- Holds a depth camera in a delivery robot's head, and the plastic front panel through which it looks.
- Datum: body axis, top face of the frame's plate at z = 0, front toward −y.
- Plate: M4 threads at x ±60, y −135. A circuit board on it starts at y −123.
- Front panel: two bosses end at y −150, x ±112, z 20; screws of 2.9 enter from behind.
- Camera, 90 × 25 × 25 and 72 g: M3 threads at x ±22.5 in its back. The middle of its back lies at y −160.7, z 59.5, and it looks forward and 45° down.
- Spacers, 7 across flats, stand at x ±97, y −164, up to z 100.
- Two sensor leads pass from the panel to the board near the middle; each plug needs a bushed 16 mm hole.
- Indoors, light loads, but the view must not shift. 2,000 needed yearly.

Three faces at fixed angles are wanted: a foot on the plate, an upright web behind the bosses, and a flange at 45° for the camera. One sheet with two bends gives all three. I take 1.9 steel, laser-cut, which is ample for a 72 g camera and cheap at this size.

The web's front face lies at y −150, where the bosses end. It is 238 wide, to reach the screws at ±112. Above z 30 it narrows to a tongue 80 wide. The flange leans forward to about y −171, and at full width it would run into the spacers at ±97.

The foot is 23 deep and stops 4 short of the circuit board. Its two holes are 4.5 for M4.

Two 16 mm holes at x ±12 in the web take the bushes, so the leads run straight back to the board and do not rub on a cut edge.

CAD program (build123d, mm):

```python
"""Sensor bracket.

The origin lies on the plate's top face, in the middle of the web's front face, 150 in front of the body axis.
x points forward (the brief's -y), y along the brief's +x, z up.
Heights in the constants count from the floor; the plate's top face is at TOP_TOP.
"""

import math
from build123d import *

CLEAR = {3: 3.4, 4: 4.5, 5: 5.5, 6: 6.6, 8: 9, 10: 10.5}  # ISO 273 clearance holes
HEAD_R = 204
EAR_Z = 800
HEAD_TAPER = 1
CAP_SCREW_Z = 880
CAP_PAD = 4
PANEL_BOSS_X, PANEL_BOSS_Z, SENSOR_WEB_Y = 112, 865, -150
MEDIUM = 4.76
PLATE = 3.04
SHEET = 1.9
DECK_Z = 205
FLOOR_Z = 282
WAIST_Z = 592
TOP_Z = 840
DECK_TOP = DECK_Z + PLATE
FLOOR_TOP = FLOOR_Z + PLATE
TOP_TOP = TOP_Z + MEDIUM
NECK_FLANGE = 30
BEARER_LEGS = (28, 34)
RAIL_X = 217.5
RAIL_LEAN = 1.7
RAIL_TOE_X = 177
STAY_X, STAY_Z, STAY_KINK_ZS = 207.4, WAIST_Z - SHEET, (760, 800)
LEAD_HOLE = 16
SONAR_LEAD_X = 12
SONAR_LEAD_Z = 875
SENSOR_FOOT, CAMERA_BEND_Z, CAMERA_TILT, CAMERA_SCREW_X = [(-60, -135), (60, -135)], 894, 45, 22.5
CAMERA = Pos(0, SENSOR_WEB_Y + SHEET / 2, CAMERA_BEND_Z) * Rot(90 + CAMERA_TILT, 0, 0) * Pos(0, 15.5, SHEET / 2)  # its axis passes through the middle of the front panel's slit
GEARBOX_Z = 878
GEARBOX_FOOT_X = 35.5
SENSOR_BRACKET = Pos(0, SENSOR_WEB_Y, TOP_TOP) * Rot(0, 0, -90)
WORM_BOX_W = 40  # gearbox width


def tan(degrees):
    return math.tan(math.radians(degrees))


def polar(r, degrees):
    return r * math.cos(math.radians(degrees)), r * math.sin(math.radians(degrees))


def peg(at, way, d, length, draft=0.0):
    """A round boss or hole that starts d across and widens by its draft."""
    plane = Plane(at, z_dir=way)
    return Solid.make_cone(d / 2, d / 2 + length * tan(draft), length, plane) if draft else Solid.make_cylinder(d / 2, length, plane)


def slab(x=(-400, 400), y=(-400, 400), z=(-100, 1100)):
    return Solid.make_box(x[1] - x[0], y[1] - y[0], z[1] - z[0], Plane((x[0], y[0], z[0])))


def head_radius(z):
    return HEAD_R - (z - EAR_Z) * tan(HEAD_TAPER)


def rail_x(z):
    return RAIL_X - (z - FLOOR_TOP) * tan(RAIL_LEAN)


def hat(half, high, foot, t=SHEET):
    return [(-foot, t / 2), (-half, t / 2), (-half, high + t / 2), (half, high + t / 2), (half, t / 2), (foot, t / 2)]


def rail_line():
    low, high = FLOOR_TOP + SHEET / 2, STAY_Z - SHEET / 2
    return [(x - RAIL_X, z - FLOOR_TOP) for x, z in ((RAIL_TOE_X, low), (rail_x(low) - SHEET / 2, low), (rail_x(high) - SHEET / 2, high), (RAIL_TOE_X, high))]


def stay_line():
    low, web = STAY_Z + SHEET / 2, STAY_X - SHEET / 2
    head = [(head_radius(z) - CAP_PAD - SHEET / 2, z) for z in (STAY_KINK_ZS[1], CAP_SCREW_Z + 10)]
    return [(x - STAY_X, z - STAY_Z) for x, z in ((RAIL_TOE_X, low), (web, low), (web, STAY_KINK_ZS[0]), *head)]


BEND_RATIO = 1.25
FOLDS = {
    "neck_bracket": (PLATE, [(NECK_FLANGE, PLATE / 2), (0, PLATE / 2), (0, FLOOR_Z - DECK_TOP - PLATE / 2), (-NECK_FLANGE, FLOOR_Z - DECK_TOP - PLATE / 2)]),
    "side_rail": (SHEET, rail_line()),
    "cap_stay": (SHEET, stay_line()),
    "shelf_bearer": (PLATE, [(-BEARER_LEGS[0], -PLATE / 2), (-PLATE / 2, -PLATE / 2), (-PLATE / 2, -BEARER_LEGS[1])]),
    "gearbox_bracket": (SHEET, hat(WORM_BOX_W / 2 + 4.5, GEARBOX_Z - TOP_TOP, GEARBOX_FOOT_X + 7)),
    "button_panel": (PLATE, [(-28, PLATE / 2), (-PLATE / 2, PLATE / 2), (-PLATE / 2, 480 - FLOOR_TOP)]),
    "sensor_bracket": (SHEET, [(-23, SHEET / 2), (-SHEET / 2, SHEET / 2), (-SHEET / 2, CAMERA_BEND_Z - TOP_TOP), tuple(Vector(-SHEET / 2, CAMERA_BEND_Z - TOP_TOP) + Vector(polar(30, 90 - CAMERA_TILT)))[:2]]),
}


def folded(name, length):
    """The bent section, drawn out along y."""
    t, line = FOLDS[name]
    with BuildPart() as sheet:
        with BuildSketch(Plane.XZ):
            with BuildLine():
                FilletPolyline(*line, radius=t * (BEND_RATIO + 0.5))
            trace(line_width=t)
        extrude(amount=length / 2, both=True)
    return sheet.part


own = SENSOR_BRACKET.inverse()
with BuildPart() as bracket:
    add(folded("sensor_bracket", 2 * PANEL_BOSS_X + 14))
    add([slab(y=sorted((s * 40, s * 200)), z=(PANEL_BOSS_Z + 10 - TOP_TOP, 200)) for s in (-1, 1)], mode=Mode.SUBTRACT)
    add([own * peg((s * PANEL_BOSS_X, SENSOR_WEB_Y, PANEL_BOSS_Z), (0, 1, 0), 3.2, SHEET) for s in (-1, 1)], mode=Mode.SUBTRACT)
    add([own * peg((s * SONAR_LEAD_X, SENSOR_WEB_Y, SONAR_LEAD_Z), (0, 1, 0), LEAD_HOLE, SHEET) for s in (-1, 1)], mode=Mode.SUBTRACT)  # the sonars' leads
    add([own * peg((x, y, TOP_TOP), (0, 0, 1), CLEAR[4], SHEET) for x, y in SENSOR_FOOT], mode=Mode.SUBTRACT)
    add([own * CAMERA * peg((s * CAMERA_SCREW_X, 0, 1), (0, 0, -1), CLEAR[3], 4) for s in (-1, 1)], mode=Mode.SUBTRACT)

result = bracket.part
```
